The radio receiver's dipole, in a 3 mm sleeve, has to lie straight across behind a quadcopter's tail, clear of the electronics. Datum: midway between the two rear standoffs, on the lower deck; y to the rear, z up, in mm.

- Standoffs at x = ±9.5. They are 5 across up to z = 20.2 and widen to 6 at z = 21 and above.
- Soft fittings lie directly below z = 18 and above z = 22.5. The deck screws squeeze the whole pile slightly.
- Behind the standoffs, the video aerials' holder takes the middle 12 with two prongs, 6 wide near this part. The upper one rises at 47° between the standoffs, from y = -3.3 at z = 18. At y = 18 the gap between the prongs is open from z = 10.8 to 25.6. The lower prong folds up when it meets the ground.
- Video leads with 3.5 plugs pass forward between the standoffs, below this part.
- The sleeve should sit at least 15 behind the datum, and be pushed in and held without tools.
- Tail-first landings; rain.
- 1,000 a year.

Landings and a push-in grip both ask for something soft, hence moulded TPU. Two rings, 10 mm across and 4.5 mm high, fill the space on the standoffs. Their 5.8 mm bores grip the 6 mm collar, and ribs reach in to the 5 mm waist below it, so the part cannot ride up.

From each ring an arm 3.4 mm wide runs back and turns down to an eye 18 mm behind the standoffs. The arms are 20.2 mm apart inside, which leaves the middle free for the video aerials. The sleeve itself crosses the middle at z = 14.8, between the two prongs and 2.4 mm clear of the lower one. A tail-first landing folds that prong up against the sleeve. The soft arms give with it, but whether the sleeve stays in its eyes must be tried on the first mouldings. Both eyes taper the same way, and the sleeve is pushed in from the -x side. The eye there narrows from a 3.6 mm mouth outside to 3.1 mm inside, and lets the 3 mm sleeve through. The other narrows from 3.1 mm inside to a 2.5 mm throat outside, which stretches over the sleeve and holds it. With both mouths outside, a sleeve pushed across would meet the second eye at its throat, 0.5 mm too small and with no lead-in.

A bridge joins the rings ahead of the standoffs. It is only 2.5 mm thick and sits at the top, so the plugs pass beneath. The mould parts along the arms' undersides, and one long side pin forms both eyes and draws out toward -x.

The part in CadQuery (millimetres):

```python
"""Receiver holder.

The origin is 86 mm ahead of the brief's datum and 18 mm above it, level with the rings' undersides.
"""

import math

import cadquery as cq

LONG_POST = 25
POST_D = 6
POST_WAIST_D = 5
POST_COLLAR = 4
POST_TAPER = 0.8
TAIL_POST = (9.5, 86)
LEAD_IN = 0.3
SLEEVE_R, RIB_R = POST_D / 2 - 0.1, POST_WAIST_D / 2 - 0.1  # each bore grips the standoff's collar, and its ribs the waist
SLEEVE_RIBS, SLEEVE_RIB_W = 3, 1.2
RING_D = 10  # at the rear standoffs
CAGE_TAIL_T = 2.5
HOLDER_T, HOLDER_ARM_X, HOLDER_ARM_W, HOLDER_ARM_T = 4.5, 10.1, 3.4, 3
HOLDER_BRIDGE, HOLDER_BRIDGE_T = (78.6, 82), 2.5
HOLDER_Z = LONG_POST - CAGE_TAIL_T - HOLDER_T  # above the deck
EYE, EYE_D = (104, -3.2), 7.6  # height from the holder's underside
EYE_MOUTH, EYE_PASS, EYE_THROAT = 3.6, 3.1, 2.5  # toward +x: a standard 3 mm receiver dipole goes in at the mouth, and the throat grips it
HOLDER_KNEE = (102.5, 96)  # where the arm's top and underside turn down
FROM_BELOW = cq.Plane(origin=(0, 0, 0), xDir=(1, 0, 0), normal=(0, 0, -1))


def pair(at, sy=1):
    return [(at[0], sy * at[1]), (-at[0], sy * at[1])]


def sleeve_ribs(profile):
    """Ribs in a sleeve's bore, which press on the standoff's waist. The profile is (radius, height)."""
    rib = cq.Workplane("XZ").polyline(profile).close().extrude(SLEEVE_RIB_W / 2, both=True)
    return [rib.rotate((0, 0, 0), (0, 0, 1), 90 + i * 360 / SLEEVE_RIBS) for i in range(SLEEVE_RIBS)]


slant_y = EYE_D / 2 * math.cos(math.radians(40))
slant_z = EYE_D / 2 * math.sin(math.radians(40))
collar = LONG_POST - POST_COLLAR - HOLDER_Z
ribs = sleeve_ribs([(POST_D / 2, LEAD_IN), (POST_D / 2, collar), (RIB_R, collar - POST_TAPER), (RIB_R, 3 * LEAD_IN)])

arm_mid = HOLDER_ARM_X + HOLDER_ARM_W / 2
arm = (
    cq.Workplane("YZ", origin=(HOLDER_ARM_X, 0, 0))
    .polyline([
        (TAIL_POST[1], 0),
        (HOLDER_KNEE[1], 0),
        (EYE[0] - slant_y, EYE[1] - slant_z),
        (EYE[0] + slant_y, EYE[1] + slant_z),
        (HOLDER_KNEE[0], HOLDER_ARM_T),
        (TAIL_POST[1], HOLDER_ARM_T),
    ])
    .close()
    .extrude(HOLDER_ARM_W)
    .edges(
        cq.selectors.NearestToPointSelector((arm_mid, HOLDER_KNEE[1], 0))
        + cq.selectors.NearestToPointSelector((arm_mid, HOLDER_KNEE[0], HOLDER_ARM_T))
    )
    .fillet(2)
)
eye = cq.Workplane("YZ", origin=(HOLDER_ARM_X, *EYE)).circle(EYE_D / 2).extrude(HOLDER_ARM_W)
holder = arm.union(eye).mirror("YZ", union=True)

# Both eyes taper the same way, so that the dipole is pushed through one into the other
for x, start, end in ((-HOLDER_ARM_X - HOLDER_ARM_W, EYE_MOUTH, EYE_PASS), (HOLDER_ARM_X, EYE_PASS, EYE_THROAT)):
    bore = cq.Solid.makeCone(start / 2, end / 2, HOLDER_ARM_W, cq.Vector(x, *EYE), cq.Vector(1, 0, 0))
    holder = holder.cut(cq.Workplane(obj=bore))

rings = cq.Workplane("XY").pushPoints(pair(TAIL_POST)).circle(RING_D / 2).extrude(HOLDER_T)
bridge = (  # above the antenna plugs
    cq.Workplane("XY", origin=(0, sum(HOLDER_BRIDGE) / 2, HOLDER_T - HOLDER_BRIDGE_T))
    .box(2 * TAIL_POST[0], HOLDER_BRIDGE[1] - HOLDER_BRIDGE[0], HOLDER_BRIDGE_T, centered=(True, True, False))
    .edges("|Z")
    .fillet(1)
)
holder = (
    holder.union(rings)
    .union(bridge)
    .copyWorkplane(cq.Workplane(FROM_BELOW))
    .pushPoints(pair(TAIL_POST, -1))
    .cskHole(2 * SLEEVE_R, 2 * (SLEEVE_R + LEAD_IN), 90)
)
for x, y in pair(TAIL_POST):
    for rib in ribs:
        holder = holder.union(rib.translate((x, y, 0)))

result = holder
```
